- Holds four strips of eight 0.2 mL tubes in a mini centrifuge at 7000 rpm.
- Tubes: 9 mm pitch, each hanging in a hole of nominally 6.1 mm. A filled tube of 0.4 g pulls with up to 10 N.
- Datum: the axis and the hub's underside.
- Post: 10° cone per side, 18 mm across at the datum and 10 mm high, two flats about 12.4 mm apart. Clips on the flats catch a hub 11 mm high and hold it down.
- The post stands on a shoulder of radius 11 that reaches −0.8; from −3.6 it slopes down to radius 21.5 at −6.
- The lid's inside radius is about 51 at height 11, and everything shakes 1.5 mm.
- Changed by hand; washed in detergent or wiped with 70% ethanol.
- 30,000 a year.

Thirty-two holes at 9 mm pitch fit as two wings, each with two rows of eight, opposite each other for balance. Glass-filled nylon keeps the thin wings stiff; their bending at speed is still to be tested.

Each wing is 73 × 20 mm and 2 mm thick, tilted 35° so that the tubes point outward and down. Its outer corners are rounded to 6 mm, which keeps them about 46 mm from the axis and some 5 mm off the lid. The 6.1 mm holes open to 6.9 mm at the top, so eight tubes find their places together, and 2.1 mm of material remains between mouths.

The middle plate lies at −2.7 to −0.7, and a recess under the hub clears the shoulder. A 26 mm square pad thickens the plate round the hub.

At 2 mm thickness, straight-pull mould halves can shut off inside the slanted holes. Two gates, one each side of the hub, fill both wings alike.

The model, in CadQuery:

```python
"""Strip rotor."""

import math
import cadquery as cq

DRAFT = 1
SHOULDER = -0.8
SEAT_CONE = (29, -20.5), (21.5, -6), (11, -3.6), (10.8, SHOULDER)
POST_D = 18
POST_TAPER = 10
POST_FLATS = 12.4
FLAT_PLAY = 0.15
POST_LEAD = 1
HUB_TOP_R = 8.5
HUB_H = 11
STRIP_L, STRIP_FLAT, STRIP_T, STRIP_Z, STRIP_BOSS = 73, 30, 2, -2.7, 26
WING_W, WING_ANGLE, WING_R = 20, 35, 6
STRIP_PITCH, STRIP_HOLE, STRIP_MOUTH, STRIP_LEAD = 9, 6.1, 6.9, 0.45  # 0.2 mL strips, pitch 9


def tan(degrees):
    return math.tan(math.radians(degrees))


def turned(*points):
    """A profile turned about z."""
    return cq.Workplane("XZ").polyline(points).close().revolve(360, (0, 0, 0), (0, 1, 0))


def across(width, *points):
    """A side view, extruded along x."""
    return cq.Workplane("YZ").polyline(points).close().extrude(width / 2, both=True)


def rod(d, z0, z1, draft=0.5):
    """A round boss or core pin, d across at z0 and wider toward z1."""
    return turned((0, z0), (d / 2, z0), (d / 2 + abs(z1 - z0) * tan(draft), z1), (0, z1))


def post_cone(z0, z1):
    """The cone that the post and the rotors' bores share. It enters a hub from the underside only."""
    return rod(POST_D - 2 * z1 * tan(POST_TAPER), z1, z0, POST_TAPER)


def rotor_bore():
    flat = POST_FLATS / 2 + FLAT_PLAY
    side = (flat, HUB_H), (flat + 0.1, 2 * POST_LEAD), (flat + 0.1 + POST_LEAD, 0)
    return post_cone(0, HUB_H).intersect(across(2 * POST_D, *side, *[(-y, z) for y, z in reversed(side)]))


# One wing, hinged on the x axis, with its sixteen holes
mouth_angle = 2 * math.degrees(math.atan((STRIP_MOUTH - STRIP_HOLE) / 2 / STRIP_LEAD))
wing = (
    cq.Workplane("XY")
    .center(0, WING_W / 2)
    .rect(STRIP_L, WING_W)
    .extrude(-STRIP_T)
    .edges("|Z and >Y")
    .fillet(WING_R)
    .faces(">Z")
    .workplane(origin=(0, WING_W / 2, 0))
    .rarray(STRIP_PITCH, STRIP_PITCH, 8, 2)
    .cskHole(STRIP_HOLE, STRIP_MOUTH, mouth_angle)
    .rotate((0, 0, 0), (1, 0, 0), WING_ANGLE)
    .translate((0, STRIP_FLAT / 2, STRIP_Z + STRIP_T))
)

heel_y = STRIP_FLAT / 2 + STRIP_T * math.sin(math.radians(WING_ANGLE))
heel_z = STRIP_Z + STRIP_T - STRIP_T * math.cos(math.radians(WING_ANGLE))
half = (STRIP_FLAT / 2, STRIP_Z + STRIP_T), (heel_y, heel_z), (heel_y - (heel_z - STRIP_Z) / tan(WING_ANGLE), STRIP_Z)

boss = (
    cq.Workplane("XY", origin=(0, 0, STRIP_Z + STRIP_T))
    .placeSketch(cq.Sketch().rect(STRIP_BOSS, STRIP_BOSS).vertices().fillet(5))
    .extrude(STRIP_T + 0.7, taper=DRAFT)
)

rotor = (
    across(STRIP_L, *half, *[(-y, z) for y, z in reversed(half)])
    .union(wing)
    .union(wing.rotate((0, 0, 0), (0, 0, 1), 180))
    .union(boss)
    .union(rod(2 * HUB_TOP_R + 1, HUB_H, 0, POST_TAPER))
    .cut(rod(2 * SEAT_CONE[2][0] + 1, 0, STRIP_Z))
    .cut(rotor_bore())
)

result = rotor
```
